A fibre cord's yarn is clamped round a small hollow post, which passes the pull on to a plastic body moulded round its front. Counted from the post's front end, the plastic covers the first 6 mm (a square of about 3.2 mm, then a 3.5 mm round collar), the housing's rim lies at 3.25 mm, and the next 4 mm are free for yarn and a sleeve of 2.8 mm bore that is crimped down on them; a 1.3 mm tube slides 1 mm to and fro inside. The post sees 50 N along its axis, twist from the cord, and 15 N sideways at about 9 mm behind the rim, where the sleeve ends, in a yearly run of 2,000,000.

Bending governs: 15 N at 9 mm is 135 N·mm, which rules out a plastic post of this size. Free-cutting brass C360 turns quickly from bar, and grooves, bore and chamfers come in one chucking.

The post is 10 mm long and 2.4 mm across, which leaves 0.55 mm of plastic in the collar and 0.2 mm all round for yarn under the uncrimped sleeve. Its 1.45 mm bore clears the sliding tube. Three grooves at each end, 0.7 mm wide and 0.15 mm deep, give plastic and yarn an edge to hold. The 2.6 mm between the two rows takes a 1.5 mm knurl against twist, which is not drawn. Outer ends have 0.15 mm chamfers, so the yarn isn't cut.

At a groove, 50 N gives only 28 MPa. The side pull gives about 190 MPa in the groove at the rim (135 N·mm over 0.70 mm³), against a yield of about 310 MPa for half-hard bar, which the order must name. The same pull would reach yield if it acted about 14.5 mm behind the rim, so a slight lasting bend is possible and needs a test.

The model, in CadQuery:

```python
"""Crimp post."""

import cadquery as cq

POST_D, POST_BORE_D, POST_IN, CRIMP_L, POST_CHAMFER = 2.4, 1.45, 6.0, 4.0, 0.15  # 3.25 of it lies inside the housing, against side pulls
GROOVE_D, GROOVE_W, GROOVE_START, GROOVE_PITCH, GROOVES = 2.1, 0.7, 0.6, 1.2, 3  # at each end, for plastic and yarn
POST_L = POST_IN + CRIMP_L
GROOVE_ROWS = (GROOVE_START, POST_L - GROOVE_START - GROOVE_W - (GROOVES - 1) * GROOVE_PITCH)

post = (
    cq.Workplane("YZ")
    .circle(POST_D / 2)
    .extrude(POST_L)
    .edges("%CIRCLE")
    .chamfer(POST_CHAMFER)
    .faces(">X")
    .workplane()
    .hole(POST_BORE_D)
)

for row in GROOVE_ROWS:
    for k in range(GROOVES):
        groove = (
            cq.Workplane("YZ", origin=(row + k * GROOVE_PITCH, 0, 0))
            .circle(POST_D)
            .circle(GROOVE_D / 2)
            .extrude(GROOVE_W)
        )
        post = post.cut(groove)

result = post
```
